The fin keeps a small two-motor glider pointing where it flies; it has no rudder.

- Side area: at least 8 cm².
- Seat: the boom's sloping top, from x 3.4, z 15.2 to x 46.2, z 19.9 (mm; x forward from the tail end, z up from the skid).
- Location: a pocket in that seat, x 25.6 to 44.4 and 2.55 wide at its floor, opening by 1.5° a side. A hard bar lies on its floor and reaches z 15.7. Barbs at its ends need x below 29 and above 41 free.
- Pull: 5 N upward at the root.
- Height: top below z 48, since the whole aircraft is 50 high and rests 1.5° nose down, which lifts the fin's rear end by 1.2.
- Number: 200,000 a year.
- Knocks: it must bend and recover when the aircraft lands upside down.

Upside-down landings call for something that bends and recovers, so the fin is steam-moulded polypropylene foam, coloured red. It is parted on its centre plane, and its sides thin from 3.7 mm at the root to 3 mm at the top.

The outline rises from the front of the seat in one curve to z 44.5 and gives about 9 cm². The free edges are rounded by 1.3 mm.

A tab from x 30 to 40 goes into the pocket and stays clear of the barbs. It is 2.8 mm thick, up to 0.2 more than the pocket, so it grips while the glue sets. It ends at z 15.75, just above the bar. The root is glued to the boom: outside the pocket there are roughly 100 mm², so 5 N gives about 0.05 MPa.

The model, in FreeCAD:

```python
"""Fin."""

import FreeCAD as App
import Part
from FreeCAD import Vector

LENGTH = 180
FIN_ROOT = ((3.4, 15.2), (46.2, 19.9))
FIN_CURVE = [(42.9, 24.2), (36.7, 31.5), (31, 36.9), (25.5, 40.6), (19.7, 42.7), (12, 44), (3, 44.5)]
FIN_CORNER, FIN_CORNER_R = (-0.2, 44.5), 2.4
FIN_T, FIN_EDGE = (3.7, 3), 1.3  # thickness at the root and at the top
FIN_TAB_X, FIN_TAB_BOTTOM = (30, 40), 15.75
KEEPER_W = 2.5


def make_outline():
    rear, front, corner = [Vector(x, 0, z) for x, z in (*FIN_ROOT, FIN_CORNER)]
    spline = Part.BSplineCurve()
    spline.interpolate([front] + [Vector(x, 0, z) for x, z in FIN_CURVE] + [corner])
    curve = spline.toShape()
    inward = (rear - corner).cross(Vector(0, 1, 0)).normalize()

    # the corner's arc touches the curve where its centre is one radius from the back
    start, end = curve.ParameterRange
    low, high = start, end
    for _ in range(60):
        u = (low + high) / 2
        top = curve.valueAt(u)
        centre = top + curve.tangentAt(u).cross(Vector(0, 1, 0)) * FIN_CORNER_R
        if (centre - corner).dot(inward) > FIN_CORNER_R:
            low = u
        else:
            high = u
    back = centre - inward * FIN_CORNER_R
    middle = centre + (top + back - centre * 2).normalize() * FIN_CORNER_R

    return Part.Face(Part.Wire([
        spline.toShape(start, u),
        Part.Arc(top, middle, back).toShape(),
        Part.LineSegment(back, rear).toShape(),
        Part.LineSegment(rear, front).toShape(),
    ]))


def make_fin():
    rear, front = FIN_ROOT
    outline = make_outline()
    fin = outline.extrude(Vector(0, FIN_T[0], 0)).fuse(outline.extrude(Vector(0, -FIN_T[0], 0)))

    low, high = rear[1] - 1, FIN_CORNER[1] + 1
    points = [(-FIN_T[0] / 2, low), (FIN_T[0] / 2, low), (FIN_T[1] / 2, high), (-FIN_T[1] / 2, high)]
    taper = Part.makePolygon([Vector(-LENGTH, y, z) for y, z in points + points[:1]])
    fin = fin.common(Part.Face(taper).extrude(Vector(2 * LENGTH, 0, 0))).removeSplitter()

    # all edges of the two sides but those at the root
    sides = sorted(fin.Faces, key=lambda f: f.Area)[-2:]
    fin = fin.makeFillet(FIN_EDGE, [e for side in sides for e in side.Edges if e.CenterOfMass.z > front[1]])

    x0, x1 = FIN_TAB_X
    tab_t = KEEPER_W / 2 + 0.15
    points = [(x0 + 0.4, FIN_TAB_BOTTOM), (x1 - 0.4, FIN_TAB_BOTTOM), (x1, front[1] + 0.5), (x0, front[1] + 0.5)]
    tab = Part.makePolygon([Vector(x, -tab_t, z) for x, z in points + points[:1]])
    fin = fin.fuse(Part.Face(tab).extrude(Vector(0, 2 * tab_t, 0))).removeSplitter()
    return fin.makeChamfer(0.4, [
        e for e in fin.Edges
        if abs(e.CenterOfMass.z - FIN_TAB_BOTTOM) < 0.01 and x0 < e.CenterOfMass.x < x1
    ])


result = make_fin()
Part.show(result)
```
